Each of a rover's four cameras needs a front that holds the module, protects its lens barrel and closes the opening in the body. Eight a year. Datum: the flat seat on the body, centred on the lens axis, with z outward.

- Camera: board 21 mm square, its front face at z = 0; barrel 14 mm in diameter, reaching z = 20. Two M2 fixing holes at (8, -8) and (-8, 8).
- The camera is fitted from behind and must come away with this part.
- Body: M2 threaded inserts at (±13, ±13), reached from outside.
- The view past the lens must stay free.
- Full sun, air to 40 °C, blown sand, and knocks from hands.

I make it a square pyramid, 33 mm at the seat and 17 mm at the tip, so that knocks slide off the barrel. It ends at 15 mm, which leaves the lens 5 mm proud and the view free. The bore is 14.4 mm, 0.2 mm clear all round.

Eight a year suit ABS filament printing. It prints on its seat, and as no side leans outward it needs no supports. Filling and chrome plating then give a smooth, sun-reflecting skin. I have the back, its two blind holes and the bore masked from the plating: the camera's board lies flat on the back and across the bore's edge, where metal could short it, and the inserts need bare ABS to melt into.

The first 2 mm are straight and form the flange under the four screws. Their seats run out through the corners, so a key reaches them from the front. Two blind holes in the back, 3 mm wide and 4.5 mm deep, take melted-in M2 inserts for the camera, as threads cut in ABS would soon wear.

CAD program (build123d, mm):

```python
"""Camera bezel. Chrome-plated, with its back, the two blind holes there and the bore masked."""

from build123d import *

SIDES = (1, -1)  # the two signs, along x and y
CLEAR = {2: 2.4, 2.5: 2.9, 3: 3.4, 4: 4.5}
INSERT_LENGTH = {2: 3, 2.5: 4}
BEZEL, BEZEL_TIP, BEZEL_H, BEZEL_SCREW, BEZEL_GRIP, BEZEL_HEAD_R = 33, 17, 15, 13, 2, 2.2
LENS_D = 14
CAMERA_SCREW = 8


def rod(d, start, end):
    """A cylinder along z, between two heights."""
    return Solid.make_cylinder(d / 2, abs(end - start), Plane.XY.offset(min(start, end)))


def put(shape, places, mode=Mode.ADD):
    add([place * shape for place in places], mode=mode)


BEZEL_HOLES = [(a * BEZEL_SCREW, b * BEZEL_SCREW) for a in SIDES for b in SIDES]
CAMERA_HOLES = [(s * CAMERA_SCREW, -s * CAMERA_SCREW) for s in SIDES]

with BuildPart() as bezel:
    for size, z in ((BEZEL, 0), (BEZEL, BEZEL_GRIP), (BEZEL_TIP, BEZEL_H)):
        with BuildSketch(Plane.XY.offset(z)):
            Rectangle(size, size)
    loft(ruled=True)
    Hole(LENS_D / 2 + 0.2)
    with BuildSketch(Plane.XY.offset(BEZEL_GRIP)):  # the screws' seats run out at the corners
        with PolarLocations(0, 4), Locations((BEZEL_SCREW - BEZEL_HEAD_R, BEZEL_SCREW - BEZEL_HEAD_R)):
            RectangleRounded(BEZEL / 2, BEZEL / 2, BEZEL_HEAD_R, align=Align.MIN)
    extrude(amount=BEZEL_H, mode=Mode.SUBTRACT)
    with Locations(BEZEL_HOLES):
        Hole(CLEAR[2] / 2)
    put(rod(3, 0, INSERT_LENGTH[2] + 1.5), [Pos(*p) for p in CAMERA_HOLES], Mode.SUBTRACT)

result = bezel.part
```
